- Job: the upright that carries camera head, lidar, screen and covers of a robot's mast.
- Datum: centre of its lower end; height up.
- Below it comes a foot plate, above it, at 653 mm, a plate for the head's neck.
- Lidar: a shelf of 2 mm steel, 292 mm wide, welded to the front wall from height 80 to 163.
- Covers: two supports fixed from behind with M5 screws, at heights 198 and 567, 16 mm to each side of the middle.
- Screen: a bracket on each side, with M5 screws 12 mm ahead of the axis at height 333 and 8 mm ahead at 393.
- Eleven leads, up to 6 mm thick, rise from a 44 mm hole in the foot plate. Nine leave forward at 258 and 483 and to the left at 106, through grommets for 24 mm holes in 2 mm sheet; two go on up into the neck.
- Load: up to 500 N sideways, 800 mm above the foot; more would tip the robot. The camera should hardly sway.
- Inside the covers, damp. 60 a year.

The leads have to rise somewhere, and a closed tube carries them and the bending at once. I take 60 x 60 x 2 mm square tube in S235, sawn to 653 mm. Both end plates and the lidar's shelf are welded on, and the whole is coated afterward. The 56 mm inside is wider than the 44 mm hole that the leads come through.

At the foot, 500 x 800 N mm over 8,380 mm³ give 48 MPa. At the side port, 106 mm up, a 24 mm hole weakens one wall. There the modulus falls to about 6,200 mm³ and the stress is 500 x 694 / 6,200 = 56 MPa. The tube itself gives about 1.6 mm under that pull, so it adds little to the camera's sway.

Two millimetres can't hold an M5 thread, and no hand reaches inside. All screw points are therefore 7 mm holes for blind rivet nuts: four behind and two in each side. The flat walls give every bracket a square seat.

The model, in build123d:

```python
"""Spine. The origin is the tube's middle, 326.5 mm above its lower end; the constants give heights above the ground, where the lower end lies at 502."""

import math
from build123d import *

def sin(angle):
    return math.sin(math.radians(angle))


def cos(angle):
    return math.cos(math.radians(angle))


SIDES = (1, -1)
WALL = 3
GLUE_GAP = 3  # elastic polyurethane wherever a long plastic shell meets aluminium: 40 K shear it by 30%
RIM_TOP = 500
NOSE_Z = 582
DECK_Z = RIM_TOP - WALL - GLUE_GAP
MAST_X = 418
FACE_X = 568
FACE_Z = 666
FACE_LEAN = 4
SCREEN_AT = 208
NECK_Z = 1160
RIB_Z = (700, 1069)
TUBE = 30
TUBE_WALL = 2
TUBE_R = 3
RIVET_NUT_D = 7
PORT_D = 24
SPINE = 60
SPINE_R = 4
SPINE_FOOT_T = 8
SPINE_TOP_T = 5


def grid(dx, dy, x=0, y=0):
    return list(dict.fromkeys((x + i * dx / 2, y + j * dy / 2) for i in SIDES for j in SIDES))


def block(x0, x1, y0, y1, z0, z1, r=0, mode=Mode.ADD, on=Plane.XY):
    """Feature: a block between limits, its upright edges rounded by r."""
    with BuildSketch(on.offset(min(z0, z1))) as outline:
        with Locations(((x0 + x1) / 2, (y0 + y1) / 2)):
            RectangleRounded(abs(x1 - x0), abs(y1 - y0), r) if r else Rectangle(abs(x1 - x0), abs(y1 - y0))
    extrude(outline.sketch, amount=abs(z1 - z0), mode=mode)


def bosses(d, z0, z1, at=((0, 0),), on=Plane.XY, mode=Mode.ADD):
    """Feature: round bosses from z0 to z1 at points of a plane."""
    with BuildSketch(on.offset(min(z0, z1))) as outline:
        with Locations(*at):
            Circle(d / 2)
    extrude(outline.sketch, amount=abs(z1 - z0), mode=mode)


def holes(d, z0, z1, at=((0, 0),), on=Plane.XY):
    """Feature: holes from z0 to z1 at points of a plane."""
    bosses(d, z0, z1, at, on, Mode.SUBTRACT)


FACE = Plane((FACE_X, 0, FACE_Z), (0, 1, 0), (cos(FACE_LEAN), 0, sin(FACE_LEAN)))


def tube(length, size=TUBE, r=TUBE_R, wall=TUBE_WALL):
    """Feature: square tube along X, about its middle."""
    block(-size / 2, size / 2, -size / 2, size / 2, -length / 2, length / 2, r, on=Plane.YZ)
    inner = size / 2 - wall
    block(-inner, inner, -inner, inner, -length / 2, length / 2, r - wall, Mode.SUBTRACT, Plane.YZ)


SPINE_Z = (DECK_Z + SPINE_FOOT_T, NECK_Z - SPINE_TOP_T)
RIB_SCREW_Y = (-16, 16)
BRACKET_DEPTH = 126
BRACKET_HOLES = grid(60, 0, 0, -BRACKET_DEPTH)
BRACKET_SCREWS = [tuple(FACE.from_local_coords((0, SCREEN_AT + up, depth)))[::2] for up, depth in BRACKET_HOLES]
SPINE_PORTS, LIDAR_LEAD = (760, 985), (65, NOSE_Z + 26)  # cables leave the spine here

middle = sum(SPINE_Z) / 2
with BuildPart() as part:  # its x is up, its z to the rear
    tube(SPINE_Z[1] - SPINE_Z[0], SPINE, SPINE_R)
    holes(RIVET_NUT_D, 0, SPINE / 2, [(z - middle, y) for z in RIB_Z for y in RIB_SCREW_Y])
    holes(RIVET_NUT_D, -SPINE / 2, SPINE / 2, [(z - middle, MAST_X - x) for x, z in BRACKET_SCREWS], Plane.XZ)
    holes(PORT_D, -SPINE / 2, 0, [(z - middle, 0) for z in SPINE_PORTS])
    holes(PORT_D, -SPINE / 2, 0, [(LIDAR_LEAD[1] - middle, 0)], Plane.XZ)

result = part.part
```
